- Joins a folding pusher propeller to its motor on a survey aircraft.
- Datum: z along the shaft, pointing aft; the motor's shoulder is at z 21.
- Shaft: 4 mm, ending at z 28, with a flat 1.6 mm from the axis.
- Yoke that carries the blades: 5 mm thick, front face at z 31; 6.1 mm centre bore, and two 2.5 mm holes 15 mm apart for drive pins. An M6 lock nut, up to 8 mm high, clamps it.
- Spinner: 27 mm outside, 24.5 mm bore, front edge at z 30. An M2.5 x 14 screw on the axis holds it, with its head seated at z 53.
- Torque 0.22 N·m peak, thrust 7.5 N towards the motor, 7,750 rpm. The motor also brakes, to fold the blades.
- Runout shakes the camera.
- Yearly quantity: 60.

Runout matters most, so every locating diameter is turned on one axis. Aluminium 6061-T6 is light and machines cleanly. The boss and its reamed 4 mm bore come first; the part is then held on that boss for the spigot and stud.

The 12 mm boss seats on the motor's shoulder, so thrust does not load the set screw. That M3 screw presses on the shaft's flat and carries the torque, both driving and braking.

An M6 stud takes the yoke's nut. Torque does not rely on the nut's friction: two 2 mm spring pins, 7.5 mm from the axis, take 0.22 / 0.015 = 15 N each. They stand 3.5 mm into the yoke.

A 27 mm flange meets the spinner's edge, and a 24.4 mm spigot centres it with 0.1 mm of play. The stud's end is tapped M2.5, 7.5 mm deep, which gives the spinner's screw 5.5 mm of thread.

CAD program (build123d, mm):

```python
"""Propeller hub. Set-screwed to the shaft; its stud holds the yoke, and its spigot centres the spinner."""

from build123d import *

LEAD_IN, BREAK = 0.5, 0.3  # chamfers
SHAFT_D = 4
HUB_START, HUB_FLOOR, HUB_D, SET_SCREW_Z, SET_SCREW_D = 21, 29, 12, 24.5, 3
PLATE_Z, PLATE_STEP, STUD_D, STUD_END, STUD_CHAMFER, STUD_TAP = (28.5, 30), 31, 6, 44.5, 0.6, (2.5, 7.5)  # M6, tapped M2.5
DOWEL_X = 7.5
DOWEL = (2, 6)
SPINNER_D = 27
SPINNER_BORE = 24.5
SPIGOT_D = SPINNER_BORE - 0.1
MIN_Z = (Align.CENTER, Align.CENTER, Align.MIN)


def turned(*profile):
    """A body of revolution about z through (radius, z)."""
    with BuildPart() as part:
        with BuildSketch(Plane.XZ):
            Polygon(*profile, align=None)
        revolve(axis=Axis.Z)
    return part.part


(back, front), stud, (tap, tap_depth) = PLATE_Z, STUD_D / 2, STUD_TAP
with BuildPart() as hub:
    add(turned((SHAFT_D / 2 + BREAK, HUB_START), (HUB_D / 2 - LEAD_IN, HUB_START), (HUB_D / 2, HUB_START + LEAD_IN), (HUB_D / 2, back), (SPINNER_D / 2, back), (SPINNER_D / 2, front),
               (SPIGOT_D / 2, front), (SPIGOT_D / 2, PLATE_STEP - BREAK), (SPIGOT_D / 2 - BREAK, PLATE_STEP), (stud, PLATE_STEP), (stud, STUD_END - STUD_CHAMFER), (stud - STUD_CHAMFER, STUD_END),
               (tap / 2, STUD_END), (tap / 2, STUD_END - tap_depth), (0, STUD_END - tap_depth), (0, HUB_FLOOR), (SHAFT_D / 2, HUB_FLOOR), (SHAFT_D / 2, HUB_START + BREAK)))
    with Locations((DOWEL_X, 0, back), (-DOWEL_X, 0, back)):
        Cylinder(DOWEL[0] / 2, DOWEL[1], align=MIN_Z, mode=Mode.SUBTRACT)
    with Locations((0, 0, SET_SCREW_Z)):
        Cylinder(SET_SCREW_D / 2, HUB_D, rotation=(-90, 0, 0), align=MIN_Z, mode=Mode.SUBTRACT)

result = hub.part
```
